Three magnetic switches beside a positioning table must sense where the carriage is. This part carries their magnet, a bar 25 × 5 × 3 mm magnetised through its thickness, and holds it on the carriage's side.

The carriage has a flat seat for it, 54.4 mm long and 10 mm high. Measured from the middle of that seat, with plus away from the motor, M3 threads lie at -21 and -6 mm on the mid-height line. The magnet's centre belongs at +11.5 mm on the same line, with its back on the seat.

The fixed switch housing passes 1 mm below the seat's lower edge, and another plate covers the upper edge, so stay within the seat's height. The magnet's field must not be drawn away from the switches. The only load is the carriage's acceleration. We build 400 a year.

The magnet has to sit in a fixed place without losing its field, so the holder must be non-magnetic. I use 3 mm aluminium sheet, 5052-H32, as thick as the magnet, and laser cut it.

The magnet lies in a window of 25.4 × 5.4 mm, 0.2 mm clear all round for glue. Its back rests on the carriage and its face is flush with the plate. The window locates it, so the glue only has to retain it.

The plate is 54 × 9.6 mm. That leaves 0.2 mm to the seat's edges above, below and at each end, and 2.1 mm of metal above and below the window. Both screws sit on one side of the magnet, where there is room for them. They are countersunk, so no head stands out; the holes are drilled and sunk in a jig after cutting. Corners have a 1 mm radius.

The part in CadQuery (millimetres):

```python
"""Trip plate."""

import cadquery as cq

CLEAR = {2.5: 2.9, 3: 3.4, 4: 4.5, 5: 5.5}
FLAT_HEAD = 6.72  # ISO 10642 M3
CARRIAGE_TOP = 47
PAD_Z = 37
TRIP_L = 54
TRIP_T = 3
TRIP_SCREWS = (-21, -6)
TRIP_H = CARRIAGE_TOP - PAD_Z - 0.4
MAGNET, MAGNET_Y, MAGNET_PLAY = (25, 5), 11.5, 0.4


def trip_outline():
    """Its x runs along the table; the magnet lies in its window."""
    window = (
        cq.Workplane("XY")
        .center(MAGNET_Y, 0)
        .rect(*[size + MAGNET_PLAY for size in MAGNET])
        .extrude(TRIP_T)
        .edges("|Z")
        .fillet(0.4)
    )
    return (
        cq.Workplane("XY")
        .rect(TRIP_L, TRIP_H)
        .extrude(TRIP_T)
        .edges("|Z")
        .fillet(1)
        .cut(window)
    )


plate = (
    trip_outline()
    .faces(">Z")
    .workplane(origin=(0, 0, TRIP_T))
    .pushPoints([(y, 0) for y in TRIP_SCREWS])
    .cskHole(CLEAR[3], FLAT_HEAD, 90)
)

result = plate
```
